A robot car's gearbox has two plates; this is the left one, which also fixes the unit to the floor. Datum: x left from the centre line, y back from the front of the car's box, z up from the floor's underside.

- Right face at x = 8.5; the other plate's face is 25 mm away.
- It locates 3.97 mm shaft ends, whose 5 mm bodies fill the 25 mm between the plates, at (y, z) = (157.66, 22.16) and (170.65, 14.66), and a pressed 5.56 mm axle bush at (186, 12.5).
- M3 pillars at (183.5, 33) and (156, 6.5).
- The motor (20 x 15 mm, axis at (165.69, 33.62), flats tilted 35 degrees) must lift out up and back.
- The floor lies left of x = 13.5. Its 2.9 mm screws are at x = 22.5, y = 157 and 175, and a 3 mm dowel at y = 166.
- Keep fingers off the motor's front, z 12 to 36. Stay behind y = 143.
- The bush carries 36 N upward.
- 50 a year.

One blank of 1.5 mm aluminium 5052-H32, laser-cut and bent twice, makes plate, guard and foot without tooling. The alloy takes the 1.5 mm inside radius.

The foot turns left under the floor, so the axle's upward force presses it against the wood. From the middle of the plate to the floor's edge is 4.25 mm: 36 x 4.25 / 3.75 = 41 MPa even if only the rear 10 mm of the foot carried it, which is low for this alloy.

The front turns the other way, across the motor, and stops 0.5 mm short of the other plate so that the pillars and the shafts' bodies alone set the gap. A relief between the two bends lets each fold freely.

A notch 21 mm wide, open up and back along the motor's tilt, lets the motor out with 0.5 mm each side.

Holes that place shafts and dowel are reamed: 4 mm for the shaft ends, 5.5 for the pressed bush, 3.1 for the dowel. Each has a small lead-in. Screw holes are plain 3.2 mm.

The model, in CadQuery:

```python
"""Gear bracket. Here x runs back and y up, as the brief's y and z do; z runs left from the plate's right face, the brief's x = 8.5."""

from math import cos, hypot, radians, sin
import cadquery as cq

CLEAR = {2: 2.2, 2.2: 2.4, 2.5: 2.7, 2.9: 3.2, 3: 3.2, 3.5: 3.8, 4: 4.1}
REAR_AXLE = (186, 12.5)
MODULE = 0.5
MOTOR_TEETH, WHEEL_TEETH, PINION_TEETH, AXLE_TEETH = 8, 48, 12, 50
SLOW_ANGLE, FAST_ANGLE, MOTOR_ANGLE = 172, 150, 55  # from each axis to the next, beginning at the axle


def next_axis(at, teeth, angle):
    """The axis of a mating gear; teeth: those of both gears together."""
    return at[0] + MODULE * teeth / 2 * cos(radians(angle)), at[1] + MODULE * teeth / 2 * sin(radians(angle))


SLOW_SHAFT = next_axis(REAR_AXLE, AXLE_TEETH + PINION_TEETH, SLOW_ANGLE)
FAST_SHAFT = next_axis(SLOW_SHAFT, WHEEL_TEETH + PINION_TEETH, FAST_ANGLE)
MOTOR_AT = next_axis(FAST_SHAFT, WHEEL_TEETH + MOTOR_TEETH, MOTOR_ANGLE)
MOTOR_TURN = MOTOR_ANGLE - 90  # the tilt of the motor's flats
SHEET, BEND_R = 1.5, 1.5
BEND = SHEET + BEND_R
PILLAR_L = 25
PILLARS = [(183.5, 33), (156, 6.5)]
GEARBOX_FRONT, PLATE_BOTTOM, PLATE_TOP, PLATE_L = 147, 12, 36, PILLAR_L - 0.5
FOOT_END = 180
CHEEK_BACK = [(FOOT_END, 6), (193, 6), (193, 16), (188, 24), (188, 37), (180, 42), (153, 42)]
CHEEK_R = 2
FOOT_W, FOOT_HOLE_AT, FOOT_SCREWS_Y, FOOT_DOWEL_Y = 20, 14, (157, 175), 166  # the bracket's foot
DOWEL_HOLE = 3.1
MOTOR_D = 20
MOTOR_FLATS = 15
MOTOR_ROOM = 0.5
LAY_HOLE = 4
BUSH_SEAT = 5.5
LEAD_IN = 0.3


def corners_at(body, points):
    return body.edges("|Z").filter(
        lambda e: any(hypot(e.Center().x - x, e.Center().y - y) < 0.01 for x, y in points)
    )


SHAFT_HOLES = [(FAST_SHAFT, LAY_HOLE), (SLOW_SHAFT, LAY_HOLE), (REAR_AXLE, BUSH_SEAT)]
PLATE_ROOT, FOOT_ROOT = GEARBOX_FRONT + BEND, BEND_R
RELIEF = (PLATE_ROOT + SHEET, PLATE_BOTTOM)


def flange_section(plane, length):
    """A quarter bend and its leg: it leaves the origin along x and turns toward y."""
    mid = sin(radians(45))
    return (
        cq.Workplane(plane)
        .moveTo(0, 0)
        .threePointArc((BEND * mid, BEND - BEND * mid), (BEND, BEND))
        .lineTo(BEND, length)
        .lineTo(BEND_R, length)
        .lineTo(BEND_R, BEND)
        .threePointArc((BEND_R * mid, BEND - BEND_R * mid), (0, SHEET))
        .close()
    )


def bracket_web():
    """The upright part of the gear bracket, without its reamed holes. The motor lifts out through its notch."""
    web = (
        cq.Workplane("XY")
        .polyline([(PLATE_ROOT, RELIEF[1]), RELIEF, (RELIEF[0], FOOT_ROOT), (FOOT_END, FOOT_ROOT),
                   *CHEEK_BACK, (RELIEF[0], PLATE_TOP), (PLATE_ROOT, PLATE_TOP)])
        .close()
        .extrude(SHEET)
    )
    web = corners_at(web, CHEEK_BACK[1:]).fillet(CHEEK_R)
    notch = (
        cq.Workplane("XY", origin=(*MOTOR_AT, 0))
        .transformed(rotate=(0, 0, MOTOR_TURN))
        .center(0, MOTOR_D - MOTOR_FLATS / 2 - MOTOR_ROOM)
        .rect(MOTOR_D + 2 * MOTOR_ROOM, 2 * MOTOR_D)
        .extrude(SHEET)
        .edges("|Z")
        .fillet(MOTOR_D / 4)
    )
    pillar_holes = cq.Workplane("XY").pushPoints(PILLARS).circle(CLEAR[3] / 2).extrude(SHEET)
    return web.cut(notch).cut(pillar_holes)


web = bracket_web()
plate = flange_section(
    cq.Plane((PLATE_ROOT, PLATE_TOP, SHEET), (-1, 0, 0), (0, -1, 0)), SHEET + PLATE_L
).extrude(PLATE_TOP - RELIEF[1])
foot = flange_section(
    cq.Plane((FOOT_END, FOOT_ROOT, 0), (0, -1, 0), (-1, 0, 0)), FOOT_W
).extrude(FOOT_END - RELIEF[0])
bracket = web.union(plate).union(foot)

for (x, y), d in SHAFT_HOLES:
    bracket = (
        bracket.copyWorkplane(cq.Workplane("YX"))
        .pushPoints([(y, x)])
        .cskHole(d, d + 2 * LEAD_IN, 90, SHEET)
    )
bracket = (
    bracket.copyWorkplane(cq.Workplane("ZX"))
    .pushPoints([(FOOT_HOLE_AT, y) for y in FOOT_SCREWS_Y])
    .hole(CLEAR[2.9], SHEET)
)
bracket = (
    bracket.copyWorkplane(cq.Workplane("ZX"))
    .pushPoints([(FOOT_HOLE_AT, FOOT_DOWEL_Y)])
    .cskHole(DOWEL_HOLE, DOWEL_HOLE + 2 * LEAD_IN, 90, SHEET)
)

result = bracket
```
